Disinfectant is poured into a robot from above, 15 litres at a time, and has to fall through the middle of its mist outlet into a standpipe without wetting anything else. From the underside of the top deck, the standpipe's mouth lies 152 mm down with an inner radius of 26.9 mm; mist rises round the funnel through a pipe of 42 mm inner radius that ends 35 mm down. A twist-off cap, 42 to 45 mm in radius, ends 3.1 mm down and must close on a foam gasket of radius 41.2 to 45.2 mm, squeezed to 2.7 mm. The deck, 2.5 mm thick, has 3.4 mm holes at radius 57 mm (90°, 225°, 315°) for 2.9 mm tapping screws; keep clear of a collar under it, out to radius 53.1 mm and 3.1 mm deep. The pump's lead, 4 mm thick, comes in from the front (270°) with its middle 8 mm above the standpipe's rim, and drops into the standpipe 12 mm behind its axis. The cup round the standpipe holds the same disinfectant and spills over into it. Coarse dirt must be caught. 800 a year.

Disinfectant and a long tapered tube point to PP, injection moulded in one piece with its strainer.

The tube has to be wide for pouring and narrow for the mist that rises round it. I make it 25 mm in outer radius at the top and 22.5 mm at its foot, with a 2.2 mm wall. That leaves a ring about 17 mm wide for the mist. The foot ends 17 mm above the standpipe, and its holes lie within a radius of 18 mm, so the streams fall inside the mouth. Eight holes lie wholly or partly over the pump's lead, though, and some of what strikes it splashes past the mouth. That lands in the cup, which spills it back, but nothing else was to get wet: as drawn, the part misses that need. These eight must go: 60°, 120°, 240° and 300° in the inner ring, 90° and 270° in the middle one, 260° and 280° in the outer one. The lead is flexible, so a trial pour over an empty cup must then show that the cup stays dry.

The strainer has 36 holes of 3 mm, 254 mm² in all. Under a full funnel they pass about 0.24 L/s, so 15 litres take about a minute. The 28 holes that stay pass about 0.19 L/s, which makes it about 80 seconds.

Above, the tube flares to 40.8 mm and carries a flange 5.8 mm under the deck, which gives the gasket its 2.7 mm under the cap. A low collar centres the gasket. Three bosses outside the deck's collar set the height and take the screws.

CAD program (CadQuery, mm):

```python
"""Filler. Heights count from the floor under the robot: the deck's underside is z = 775.5. The turret is the twist-off cap."""

import math
import cadquery as cq


def polar(radius, angle):
    return (radius * math.cos(math.radians(angle)), radius * math.sin(math.radians(angle)))


PILOT = {2.9: 2.3, 3.5: 2.8, 4.2: 3.4}
THIN_WALL = 2.5
BASIN_Z = 778
TURRET_Z = 772.4
TURRET_GASKET = (41.2, 45.2, 4, 2.7)
FILLER_TOP, FILLER_Z, FILLER_FLANGE_R, FILLER_WALL = TURRET_Z - TURRET_GASKET[3], 640, 62, 2.2
FILLER = [(0, FILLER_Z), (22.5, FILLER_Z, 3), (25, 745, 8), (40.6, 761, 4), (40.8, FILLER_TOP)]
FILLER_COLLAR = [(38.7, FILLER_TOP), (41, FILLER_TOP), (40.8, FILLER_TOP + 8), (38.9, FILLER_TOP + 8)]  # centres the cap's gasket
FILLER_SCREWS = [polar(57, a) for a in (90, 225, 315)]
STRAINER_HOLE, STRAINER_RINGS = 3, ((5.5, 6), (11, 12), (16.5, 18))


def inset(profile, wall):
    """The line that lies `wall` to the left of a profile; its rounds keep their centres."""
    ways = [(cq.Vector(*b[:2]) - cq.Vector(*a[:2])).normalized() for a, b in zip(profile, profile[1:])]
    lefts = [cq.Vector(-way.y, way.x) for way in ways]
    line = []
    for k, (x, z, *radius) in enumerate(profile):
        if 0 < k < len(ways):
            shift = (lefts[k - 1] + lefts[k]) * (wall / (1 + lefts[k - 1].dot(lefts[k])))
            radius = [r - math.copysign(1, ways[k - 1].cross(ways[k]).z) * wall for r in radius]
        else:
            left = lefts[min(k, len(ways) - 1)]
            shift = cq.Vector(wall / left.x, 0) if abs(left.x) > abs(left.y) else cq.Vector(0, wall / left.y)
        line.append((x + shift.x, z + shift.y, *radius))
    return line


def outline(corners):
    """A closed figure; a third number rounds that corner."""
    points = [corner[:2] for corner in corners]
    figure = cq.Sketch().polygon(points + points[:1])
    for x, z, *radius in corners:
        if radius and radius[0] > 0:
            figure = figure.reset().vertices(cq.selectors.NearestToPointSelector((x, z, 0))).fillet(radius[0])
    return figure.reset()


def section(profile, wall=0):
    """The half section from the axis out to a profile, or to `wall` inside it."""
    line = inset(profile, wall) if wall else list(profile)
    return outline(line + [(0, end[1]) for end in (line[-1], line[0]) if end[0]])


def turned(figure):
    """A half section revolved about the z axis."""
    return cq.Workplane("XZ").placeSketch(figure).revolve(360, (0, 0, 0), (0, 1, 0))


def level(z):
    return cq.Workplane("XY", origin=(0, 0, z))


under = BASIN_Z - THIN_WALL
filler = (
    turned(section(FILLER))
    .union(level(FILLER_TOP).circle(FILLER_FLANGE_R).extrude(-THIN_WALL))
    .cut(turned(section(FILLER, FILLER_WALL)))
    .union(turned(outline(FILLER_COLLAR)))
    .union(level(FILLER_TOP).pushPoints(FILLER_SCREWS).circle(6.6 / 2).extrude(under - FILLER_TOP, taper=1))
    .cut(level(under).pushPoints(FILLER_SCREWS).circle(PILOT[2.9] / 2).extrude(FILLER_TOP - THIN_WALL - under))
)
# strainer
for radius, count in STRAINER_RINGS:
    filler = filler.cut(level(FILLER_Z).polarArray(radius, 0, 360, count).circle(STRAINER_HOLE / 2).extrude(THIN_WALL))

result = filler
```
